Design a hand that appears to hold a serving tray, for a robot with fixed arms. Left and right should be one part; 600 a year.

Datum: the axis of the forearm's steel tube, horizontal, with distances measured forward from the robot's wheel axle. The tube is 25 mm in diameter and ends at 250. The forearm cover ends at 150, 48 mm wide, reaching 20 above the axis and 36 below. The tray's carrier plate passes 23 mm above the axis. One of its 12 mm spacers stands on top of the tube at 235, so the hand takes none of the tray's load. At 200 the tube has an M4 thread that can be reached from below.

A separate thumb, 80 x 24 mm with rounded ends and a flat back, is bonded on the outer side, centred at 252. Patients will touch and pull the hand. It is wiped daily. Keep it behind 380.

Nothing but a patient's grip loads this part, so a light ABS print with 10% infill will do. It stands on its wrist to print and is painted.

It slides over the tube. A 25.6 mm bore runs to 252 and closes in a cone, which prints without a flat roof. One M4 screw from below, at 200, holds it, with its head sunk in an 8.5 mm well. The 12.2 mm hole on top lets the spacer through to the tube.

The hand runs from 151 to 331. Its top stays 20 mm above the axis, so the carrier plate clears it by 3 mm. Three grooves 6 mm wide and 2 mm deep, from 275 forward, mark four fingers on a closed hand. They run over its top, tip and underside with rounded floors, and are 3 mm deep only where they cross the edges of the tip. Slots 1.6 mm wide, cut right through, would miss the daily wipe: they would run 56 mm deep, where neither cloth nor paint gets in. The wrist is notched underneath.

The shape is symmetrical, with a flat thumb recess of 80.5 x 24.5 mm on both sides, 25 mm from the axis. The thumb goes into whichever is outside, and one part serves both arms.

The part in CadQuery (millimetres):

```python
"""Hand. One shape for both sides: the thumb goes into the outer seat.

Z runs forward along the tube's axis, from zero at the wheel axle; X points up and Y to the right.
"""

import math
import cadquery as cq

SIDES = (1, -1)  # left, right
CLEAR = {3: 3.4, 4: 4.5, 5: 5.5, 6: 6.6}  # ISO 273 clearance holes
HAND = [(151, -25, 19, 19, 3, 3.5), (175, -27, 20, 22, 3, 3.5), (212, -31, 20, 31, 3, 4), (255, -24, 20, 33, 3.5, 4), (295, -16, 20, 31, 3.5, 4),
        (320, -7, 18, 28, 3, 3.5), (331, -1, 13, 21, 2.5, 3)]
WRIST_END, WRIST_DROP = 192, 19
THUMB_X, THUMB_L, THUMB_H, THUMB_SEAT = 252, 80, 24, 25
CORE_D = 25
CORE_END = 250
TRAY_SCREWS, SPACER_D, HAND_SCREW_X = (125, 235), 12, 200
GROOVES, GROOVE_W, GROOVE_DEPTH = (-15, 0, 15), 6, 2  # between the fingers; open enough to wipe and paint
GROOVE_R = GROOVE_W**2 / 8 / GROOVE_DEPTH + GROOVE_DEPTH / 2  # of the rounded floor


def blend(rows, count):
    """Rows at even steps on smooth curves through the given ones."""
    steps = [math.dist(a[:4], b[:4]) for a, b in zip(rows, rows[1:])]
    rates = [[(v - u) / h for u, v in zip(a, b)] for a, b, h in zip(rows, rows[1:], steps)]
    between = [[(p * k + q * h) / (h + k) for p, q in zip(a, b)] for a, b, h, k in zip(rates, rates[1:], steps, steps[1:])]
    slopes, out = [rates[0], *between, rates[-1]], []
    for i in range(count):
        s, k = i * sum(steps) / (count - 1), 0
        while k < len(steps) - 1 and s > steps[k]:
            s, k = s - steps[k], k + 1
        t, h = s / steps[k], steps[k]
        weights = ((1 + 2 * t) * (1 - t) ** 2, t * t * (3 - 2 * t), t * (1 - t) ** 2 * h, t * t * (t - 1) * h)
        out.append([sum(w * v for w, v in zip(weights, four)) for four in zip(rows[k], rows[k + 1], slopes[k], slopes[k + 1])])
    return out


def outline(row, count=48):
    """Points round one row."""
    z, back, front, half, full_back, full_front = row
    middle, depth = (back + front) / 2, (front - back) / 2
    points = []
    for k in range(count):
        c, s = math.cos(k * math.tau / count), math.sin(k * math.tau / count)
        n = full_front if c > 0 else full_back
        r = (abs(c) ** n + abs(s) ** n) ** (-1 / n)
        points.append(cq.Vector(middle + depth * r * c, half * r * s, z))
    return points


def lofted(rows, count=22):
    """A smooth solid along Z through the rows."""
    sections = []
    for row in blend(rows, count):
        points = outline(row)
        edge = cq.Edge.makeSpline(points, periodic=True, parameters=list(range(len(points) + 1)))
        sections.append(cq.Wire.assembleEdges([edge]))
    return cq.Solid.makeLoft(sections)


def groove_line(y):
    """The round cutter's way along a finger groove: into the top at 275, round the tip and out of the underside."""
    middle, clear = sum(HAND[-1][1:3]) / 2, GROOVE_R - GROOVE_DEPTH
    top, underside = [], []
    for (z, back, front, half, full_back, full_front), gap in zip(blend(HAND, 22)[14:], (GROOVE_R + 0.3, *[clear] * 6, 0)):
        for line, way, n in ((top, 1, full_front), (underside, -1, full_back)):
            reach = (front - back) / 2 * (1 - abs(y / half) ** n) ** (1 / n)
            line.append(((back + front) / 2 + way * (reach + gap), y, z))
    return [*top, (middle, y, HAND[-1][0] + clear), *underside[::-1]]


bore = CORE_D / 2 + 0.3
hand = cq.Workplane(obj=lofted(HAND))

wrist = (
    cq.Workplane("XZ")
    .polyline([(-WRIST_DROP, 100), (-WRIST_DROP, WRIST_END - 8), (-WRIST_DROP - 16, WRIST_END + 8), (-WRIST_DROP - 16, 100)])
    .close()
    .extrude(50, both=True)
)
hand = hand.cut(wrist)

core = (
    cq.Workplane("XZ")
    .polyline([(0, 100), (bore, 100), (bore, CORE_END + 2), (0, CORE_END + 16)])
    .close()
    .revolve(360, (0, 0, 0), (0, 1, 0))
)
hand = hand.cut(core)

spacer = cq.Workplane("YZ", origin=(18, 0, TRAY_SCREWS[1])).circle((SPACER_D + 0.2) / 2).extrude(8, both=True)
hand = hand.cut(spacer)

HAND_SCREW = (-17.5, 0, HAND_SCREW_X)
hand = hand.cut(cq.Workplane("YZ", origin=HAND_SCREW).circle(CLEAR[4] / 2).extrude(8, both=True))
hand = hand.cut(cq.Workplane("YZ", origin=HAND_SCREW).circle(4.25).extrude(-20))

for side in SIDES:
    thumb_seat = (
        cq.Workplane("XZ", origin=(0, -side * THUMB_SEAT, THUMB_X))
        .slot2D(THUMB_L + 0.5, THUMB_H + 0.5, 90)
        .extrude(side * 15)
    )
    hand = hand.cut(thumb_seat)

for y in GROOVES:
    path = cq.Workplane("XY").spline(groove_line(y))
    line = path.val()
    start = cq.Plane(origin=line.startPoint(), normal=line.tangentAt(0))
    hand = hand.cut(cq.Workplane(start).circle(GROOVE_R).sweep(path))

result = hand
```
